Inside a robot's arm, a small motor and a strain wave reducer share one axis. Design the upright that holds them in line. All positions are from that axis and from the motor's face.

- Motor: Ø50 pilot, 3 mm high; four M4 threads on Ø102, at 45°.
- Reducer, on the other side: face 12 mm in front of the motor's; Ø60 pilot, 3 mm high; Ø93 flange with six M5 screws on Ø82.
- It stands on a flat foot whose top is 52 mm below the axis. On the side toward which the chain pulls, the foot ends 36 mm from the axis.
- A switch bracket 30 mm wide lies on top, 50 mm above the axis.
- The reducer carries a chain wheel 55 mm in front of the motor. The chain pulls with up to 1.3 kN, square to the axis and up to 40 mm above it.
- Greasy housing, which lets in a little dust. We need 20 a year.

The two faces are 12 mm apart, so the part is a 12 mm plate of 6061, 94 mm wide and 102 high. Both pilots are bored from the reducer's side in one setting, Ø60 for 3.5 mm and then Ø50 through, so motor and reducer share an axis. In a bore only 3 mm deep, as the reducer's pilot is high, the pilot could touch bottom before the flange seats. The further 0.5 mm keeps it clear.

The motor's screws go in from the reducer's side. On Ø102 their heads pass the Ø93 flange with 1 mm to spare. The reducer's six M5 threads go right through.

The chain tries to tip the plate on its foot: 1,300 N x 92 mm = 120 N m. Three M5 threads in the lower edge, spread over 56 mm, take it with about 1.4 kN on the worst, as the plate tips over the foot's end, which is 64, 36 and 8 mm from them. The pull also twists the plate, with 1,300 N x 49 mm = 64 N m, which two Ø6 pins 28 mm apart take with 2.3 kN each. The M5 threads leave 3.5 mm of wall on each side. Two more in the upper edge hold the switch bracket.

CAD program (CadQuery, mm):

```python
"""Drive plate."""

from math import radians, tan
import cadquery as cq

DRIVE_FLOOR, FOOT_H = -64, 12
DRIVE_PLATE_H = 12
DRIVE_TOP = 50
SMALL_PILOT = 50
REDUCER_PILOT = 60
REDUCER_BORE_H = 3.5  # the pilot is 3 high, and must not touch bottom before the flange seats
PLATE_FOOT = DRIVE_FLOOR + FOOT_H


def bore(d, depth, drill, drilled, lead=0):
    """A blind hole down from the origin, with its drill point and a 45 degree chamfer at the mouth."""
    wall = [(0, 0), (d / 2 + lead, 0)]
    if lead:
        wall.append((d / 2, -lead))
    wall += [
        (d / 2, -depth),
        (drill / 2, -depth),
        (drill / 2, -drilled),
        (0, -drilled - drill / 2 / tan(radians(70))),
    ]
    return cq.Workplane("XZ").polyline(wall).close().revolve(360, (0, 0, 0), (0, 1, 0))


part = (
    cq.Workplane("YZ")
    .center(0, (PLATE_FOOT + DRIVE_TOP) / 2)
    .rect(94, DRIVE_TOP - PLATE_FOOT)
    .extrude(DRIVE_PLATE_H)
    .edges("|X")
    .fillet(4)
)

# pilot bores, motor screw clearance and reducer screw threads
part = (
    part.copyWorkplane(cq.Workplane("YZ", origin=(DRIVE_PLATE_H, 0, 0)))
    .cboreHole(SMALL_PILOT, REDUCER_PILOT, REDUCER_BORE_H)
    .faces(">X")
    .edges(cq.selectors.RadiusNthSelector(-1))
    .chamfer(0.5)
    .polarArray(102 / 2, 45, 360, 4)
    .hole(4.5)
    .polarArray(82 / 2, 0, 360, 6)
    .hole(5)
)

# M5 threads and dowel holes in the foot
foot_tap = bore(5, 15, 4.2, 16.6).mirror("XY")
for y in (-28, 0, 28):
    part = part.cut(foot_tap.translate((DRIVE_PLATE_H / 2, y, PLATE_FOOT)))

foot_ream = bore(6, 9, 5.8, 10, lead=0.5).mirror("XY")
for y in (-14, 14):
    part = part.cut(foot_ream.translate((DRIVE_PLATE_H / 2, y, PLATE_FOOT)))

# M5 threads for the switch arm
arm_tap = bore(5, 10, 4.2, 11.6)
for y in (-8, 8):
    part = part.cut(arm_tap.translate((DRIVE_PLATE_H / 2, y, DRIVE_TOP)))

result = part
```
